A glass lifter has two vacuum circuits that must never join. This block connects, for each circuit, a hand valve, a gauge and an outlet to the pads. Places are (u, v): u out from the hub along a frame tube, v across from the tube's middle. Heights start at the mounting plate.

- Gauges: 62 mm across, at u = 174, v = 68 and 146, facing the operator, G1/4 with 11 mm of thread.
- Outlets: G1/4, directly below each gauge, facing the glass.
- Valves: G1/4, pointing outward along u, at v = 68 and 106, height 17.5 mm.
- Mounting: two M6 screws from below at u = 187, v = 93 and 121.
- Vacuum to 0.85 bar, damp air; 200 a year.

I start from 35 mm square bar in 6061, saw it to 124 mm and drill all passages; anodising protects it from damp air. At 200 a year drilling needs no special tooling.

The circuit at v = 68 is simple: gauge, valve and outlet share one crossing. In the other the gauge sits at 146 and the valve at 106, so a 9 mm gallery runs in from the end at v = 170 and stops just past the valve's bore. Its open end gets a plug. Nearly 25 mm of metal remain between the circuits, broken only by a blind screw hole.

Each gauge hole goes right through the block, so one drilling also serves the outlet below. The gauge's thread is 13 mm deep for its 11 mm stub.

The M6 holes are blind, drilled 19 mm, and stand 13 and 15 mm to either side of the second valve's port. That leaves at least 3.4 mm of wall, so no screw opens a leak.

The model, in build123d:

```python
"""Gauge block. Two separate galleries, each joining a valve, a gauge and an outlet."""

import math
from build123d import *

PITCH = {3: 0.5, 4: 0.7, 6: 1, 10: 1.5, 12: 1.75, 16: 2}
PORT_D = 13.16
PORT_CORE = 11.8
PORT_THREAD, PORT_DEPTH, GALLERY = 9.5, 13, 9
DRILL_POINT = 118
GAUGE_U, GAUGE_V, VALVE_V = 174, (68, 146), (68, 106)
BLOCK_U, BLOCK_V, BLOCK_H = (159, 194), (46, 170), 35
BLOCK_SCREWS, BLOCK_THREAD, BLOCK_DRILL, GAUGE_TAP = ((187, 93), (187, 121)), 15, 19, 13
UP = (Align.CENTER, Align.CENTER, Align.MIN)


def facing(origin, out, along=None):
    """A place whose z points out, and whose x points along."""
    return Plane(origin, x_dir=along, z_dir=out).location


def half_section(points):
    """(radius, height) corners, to be revolved about z."""
    with BuildSketch(Plane.XZ) as section:
        Polygon(*points, align=None)
    return section.sketch


def drill(holes, point=None):
    """Each hole is (mouth, the way it faces, diameter, depth); it ends flat, or in a point of that angle."""
    for mouth, out, d, depth in holes:
        tip = depth + (d / 2 / math.tan(math.radians(point / 2)) if point else 0)
        corners = [(0, 0), (d / 2, 0), *([(d / 2, -depth)] if depth else []), (0, -tip)]
        place = facing(mouth, out)
        revolve(place * half_section(corners), Axis(mouth, out), mode=Mode.SUBTRACT)


def port(mouth, out, thread=PORT_THREAD, depth=PORT_DEPTH):
    """The holes of a G1/4 port."""
    return [(mouth, out, PORT_D, thread), (mouth, out, PORT_CORE, depth)]


BLOCK_GALLERIES = [((GAUGE_U, BLOCK_V[1], BLOCK_H / 2), (0, 1, 0), BLOCK_V[1] - VALVE_V[1] + 2),
                   *(((BLOCK_U[1], v, BLOCK_H / 2), (1, 0, 0), BLOCK_U[1] - GAUGE_U + 2) for v in VALVE_V)]

with BuildPart() as block:
    with Locations((sum(BLOCK_U) / 2, sum(BLOCK_V) / 2)):
        Box(BLOCK_U[1] - BLOCK_U[0], BLOCK_V[1] - BLOCK_V[0], BLOCK_H, align=UP)
    for v in GAUGE_V:
        drill(port((GAUGE_U, v, BLOCK_H), (0, 0, 1), GAUGE_TAP, BLOCK_H) + [((GAUGE_U, v, 0), (0, 0, -1), PORT_D, PORT_THREAD)])
    for mouth, out, depth in BLOCK_GALLERIES:
        drill(port(mouth, out))
        drill([(mouth, out, GALLERY, depth)], DRILL_POINT)
    drill([((u, v, 0), (0, 0, -1), 6, BLOCK_THREAD) for u, v in BLOCK_SCREWS])
    drill([((u, v, 0), (0, 0, -1), 6 - PITCH[6], BLOCK_DRILL) for u, v in BLOCK_SCREWS], DRILL_POINT)

result = block.part
```
